Rotor shaft of a servo motor. Positions are in mm behind the mounting face; negative is toward the driven machine.

1. Shaft end 19 k6 from −40 to 0, with a key 6 × 6 × 25 flush with its end and an M6 thread 16 deep.
2. Front bearing 25 × 52 × 15 from 6.5 to 21.5; it fixes the shaft endways, without play.
3. Rear bearing 15 × 35 × 11 from 122 to 133.
4. Rotor core with end rings, bore 24, from 31 to 115.5, pushed on from the rear. A key 4 × 4 × 70, centred at 73.25 and in line with the other, sets its angle.
5. The encoder has a 1:3 taper, 9.25 across at the shaft's rear end at 135, drawn in by an M4 screw that reaches 15 deep.
6. Loads: 19.8 N·m peak, and 550 N radial at −20, turning.

Diameters step down from a 31 mm collar between front bearing and core, so that the front bearing goes on from the front, and core and rear bearing from the rear. I turn it from 42CrMo4 and grind the shaft end and both bearing seats to k6.

The weakest place near the load is the 18.5 mm relief at the root of the shaft end. Bending there is 550 N × 20 mm, which gives 18 MPa; peak torque adds 16 MPa of shear. Both are small for this steel.

The front bearing sits against the collar. A circlip groove at 5.0 holds it from the other side, with room for a 0.3 mm shim that takes up the play. The core seat has a straight knurl, cut 0.15 mm deep along its whole length, and measures 24.04 mm over the crests, 0.04 mm over the bore. The knurl is there for the end rings, which are aluminium and have no key. On a plain seat friction alone would hold them, and when core and shaft warm by 100 K the rings outgrow the shaft by 0.03 of that 0.04 mm. The crests also bite into their bores. The model draws the knurl plain, like the threads, and calls it up in a comment.

The output keyway is open at the end and runs out in a 16 mm radius, 4 mm before the shoulder. Reliefs at the shoulders let the grinding wheel run out. The rear end has the 1:3 taper, with M4 thread behind it.

The model, in build123d:

```python
"""Shaft."""

from build123d import *

LEAD_IN = 0.5
FRONT_BEARING, FRONT_BEARING_AT = (25, 52, 15), 6.5  # 6205
FRONT_SHOULDER_AT = FRONT_BEARING_AT + FRONT_BEARING[2]
REAR_BEARING, REAR_BEARING_AT = (15, 35, 11), 122  # 6202
STACK_L = 76.5
STACK_AT = 35
CORE_BORE = 24
RING_T = 4
CORE_KEY_W = 4
CORE_KEY_L = 70
CORE_KEYWAY_DEPTH = 2.5
SHAFT_D, SHAFT_L, END_THREAD = 19, 40, 16  # IEC 60072 shaft end 19 k6 x 40 with M6
KEY_W = 6
KEY_GRIP = 0.03
KEYWAY_DEPTH = 3.5
KEYWAY_L = 26
KEYWAY_RUNOUT = 16
COLLAR_D, COLLAR_TO, CORE_SEAT_TO, REAR_SHOULDER_D, SHAFT_END_AT = 31, STACK_AT - RING_T, STACK_AT + STACK_L + RING_T + 1, 20, 135
K6, RELIEF_W, RELIEF_DEPTH = 0.01, 1.5, 0.25  # the shaft end and both bearing seats are ground to k6
CORE_GRIP, KNURL_DEPTH = 0.04, 0.15  # the seat of core and rings is tight over the crests of a straight knurl, which is drawn plain: cut it before the core goes on
SHAFT_RING_GROOVE, SHAFT_RING_W, SHAFT_RING_T = 23.9, 1.3, 1.2  # DIN 471
SHIM_T = 0.3  # DIN 988, picked to fill the room between ring and bearing
SHAFT_RING_AT = FRONT_BEARING_AT - SHIM_T - SHAFT_RING_T
TAPER_D, TAPER_L, TAPER, TAPER_THREAD = 9.25, 9, 1 / 3, 17  # encoder seat 1:3 with M4
HIGH = (Align.CENTER, Align.CENTER, Align.MAX)


def round_corners(sketch, corners):
    """The sketch with a radius at the vertex nearest to each (x, y, radius)."""
    face = sketch.face()
    for x, y, radius in corners:
        face = face.fillet_2d(radius, [face.vertices().sort_by_distance((x, y, 0))[0]])
    return face


def outline(points, plane=Plane.XY):
    """A face through points (x, y) or (x, y, corner radius)."""
    clockwise = sum(a[0] * b[1] - b[0] * a[1] for a, b in zip(points, [*points[1:], points[0]])) < 0
    with BuildSketch() as sketch:
        Polygon(*[p[:2] for p in (points[::-1] if clockwise else points)], align=None)
    return plane * round_corners(sketch.sketch, [p for p in points if len(p) > 2])


def section(*points):
    """A half section (radius, z) to revolve about Z."""
    return outline(points, Plane.XZ)


def tapped_hole(d, core, thread, drill):
    """A blind thread from z = 0 downward, with the rest of its core hole."""
    with BuildPart() as hole:
        Cylinder(d / 2, thread, align=HIGH)
        Cylinder(core / 2, drill, align=HIGH)
    return hole.part


def shaft_steps():
    """(diameter, depth where it ends) of the shaft from its front end on."""
    return [(SHAFT_D + K6, 0), (FRONT_BEARING[0] + K6, FRONT_SHOULDER_AT), (COLLAR_D, COLLAR_TO), (CORE_BORE + CORE_GRIP, CORE_SEAT_TO),
            (REAR_SHOULDER_D, REAR_BEARING_AT), (REAR_BEARING[0] + K6, SHAFT_END_AT)]


def shaft_grooves():
    """(diameter, from, to): the groove of the retaining ring, and a relief at the shoulder of each seat."""
    reliefs = ((SHAFT_D, -RELIEF_W), (FRONT_BEARING[0], FRONT_SHOULDER_AT - RELIEF_W), (CORE_BORE, COLLAR_TO), (REAR_BEARING[0], REAR_BEARING_AT))
    return [(SHAFT_RING_GROOVE, SHAFT_RING_AT, SHAFT_RING_AT + SHAFT_RING_W), *[(d - 2 * RELIEF_DEPTH, z, z + RELIEF_W) for d, z in reliefs]]


end, front, collar, core, shoulder, rear = [d / 2 for d, _ in shaft_steps()]
with BuildPart() as shaft:
    revolve(section((0, -SHAFT_L), (end - 1, -SHAFT_L), (end, 1 - SHAFT_L), (end, 0), (front - 0.3, 0), (front, 1), (front, FRONT_SHOULDER_AT), (collar, FRONT_SHOULDER_AT),
                    (collar, COLLAR_TO), (core, COLLAR_TO), (core, CORE_SEAT_TO - 1), (core - 0.3, CORE_SEAT_TO), (shoulder, CORE_SEAT_TO), (shoulder, REAR_BEARING_AT),
                    (rear, REAR_BEARING_AT), (rear, SHAFT_END_AT - 1), (rear - LEAD_IN, SHAFT_END_AT), (0, SHAFT_END_AT)), Axis.Z)
    for d, start, stop in shaft_grooves():
        revolve(section((d / 2, start), (collar, start), (collar, stop), (d / 2, stop)), Axis.Z, mode=Mode.SUBTRACT)
    # M6 in the front end, behind a centre
    with Locations(Location((0, 0, -SHAFT_L), (180, 0, 0))):
        add(tapped_hole(6, 5, END_THREAD, END_THREAD + 3), mode=Mode.SUBTRACT)
        Cone(2.5, 3.5, 1, align=HIGH, mode=Mode.SUBTRACT)
    # the encoder's taper, and the thread that draws it in
    with Locations((0, 0, SHAFT_END_AT)):
        add(tapped_hole(4, 3.3, TAPER_THREAD, TAPER_THREAD + 3), mode=Mode.SUBTRACT)
        Cone((TAPER_D - TAPER * TAPER_L) / 2, TAPER_D / 2, TAPER_L, align=HIGH, mode=Mode.SUBTRACT)
    # the keyway is open at the end and runs out in a radius
    with BuildSketch(Plane.YZ):
        with Locations((end - KEYWAY_DEPTH + KEYWAY_RUNOUT, KEYWAY_L / 2 - SHAFT_L)):
            SlotCenterToCenter(KEYWAY_L, 2 * KEYWAY_RUNOUT, rotation=90)
    extrude(amount=(KEY_W - KEY_GRIP) / 2, both=True, mode=Mode.SUBTRACT)
    # the keyway that sets the skew of the core, in line with it
    with BuildSketch(Plane.XZ.offset(CORE_KEYWAY_DEPTH - core)):
        with Locations((0, STACK_AT + STACK_L / 2)):
            SlotOverall(CORE_KEY_L, CORE_KEY_W, rotation=90)
    extrude(amount=-CORE_KEYWAY_DEPTH, mode=Mode.SUBTRACT)

result = shaft.part
```
